A small camera turns about a level pitch axis with its motor on one side only, and a counterweight on the other side must supply about 750 g mm across and 255 g mm forward, measured from the point where the pitch and roll axes cross. It seats on a flat wall 18.5 mm from that point, round a 10 mm boss on the pitch axis, with an M2 thread in the wall 9 mm above the axis; brackets, which reach from the axis to 4 mm ahead of it, leave 15 mm above and below the axis and run into the wall with 2.2 mm fillets, and a ball-shaped cover of 35.7 mm inner radius encloses it all. The camera tilts through 120° in flight, and 400 weights a year are needed.

Space is short, so the weight is brass: dense, and easy to turn. A plain disc of 28 mm stays 1 mm clear of the brackets above and below, but not of their fillets.

Its centre stands 6.5 mm ahead of the pitch axis, and the 10.2 mm bore for the boss is drilled off centre to match. That one offset gives the forward moment. At 7.5 mm thick it weighs about 33.3 g. Its centre of mass lies 18.5 + 3.78 = 22.28 mm to the side and 7.57 mm forward, which gives about 742 and 252 g mm, both about 1% below the need.

With a sharp inner edge the disc wouldn't seat flat. The fillets start on the wall 15 − 2.2 = 12.8 mm above and below the axis, but 4 mm ahead of the axis the disc reaches √(14² − 2.5²) = 13.8 mm, so that edge would ride on them and hold it about 0.2 mm off the wall. The edge therefore has a 1 mm chamfer at 45°, which brings it back to √(13² − 2.5²) = 12.76 mm at the wall and costs about 1% of the mass and of both moments.

The far corner is √(26² + 20.5²) = 33 mm from the crossing point, inside the cover. A 2.4 mm hole 9 mm above the bore's centre takes one M2 screw, which holds the disc and fixes its angle. The disc is turned and parted from bar, and both holes are drilled in a jig.

The model, in FreeCAD:

```python
"""Balance weight. The origin is the disc's centre on the wall, 18.5 mm to the side of the point where the axes cross and 6.5 mm ahead of it; x runs to the rear, y up and z away from the wall."""

import FreeCAD as App
import Part
from FreeCAD import Vector

M2_CLEAR = 2.4
WEIGHT_D, WEIGHT_BORE, WEIGHT_L, WEIGHT_Y, WEIGHT_SCREW_Z = 28, 10.2, 7.5, -6.5, 9  # brass, opposite the pitch motor and ahead of its axis: balances roll and pitch
WEIGHT_CHAMFER = 1  # on the edge at the wall, clears the brackets' fillets

WEIGHT_HOLES = ((WEIGHT_BORE, (-WEIGHT_Y, 0)), (M2_CLEAR, (-WEIGHT_Y, WEIGHT_SCREW_Z)))

part = Part.makeCylinder(WEIGHT_D / 2, WEIGHT_L)
part = part.makeChamfer(WEIGHT_CHAMFER, [e for e in part.Edges if e.BoundBox.ZMax < 0.01])
part = part.makeChamfer(0.5, [e for e in part.Edges if e.BoundBox.ZMin > WEIGHT_L - 0.01])
for d, (x, y) in WEIGHT_HOLES:
    part = part.cut(Part.makeCylinder(d / 2, WEIGHT_L + 2, Vector(x, y, -1)))

result = part
Part.show(result)
```
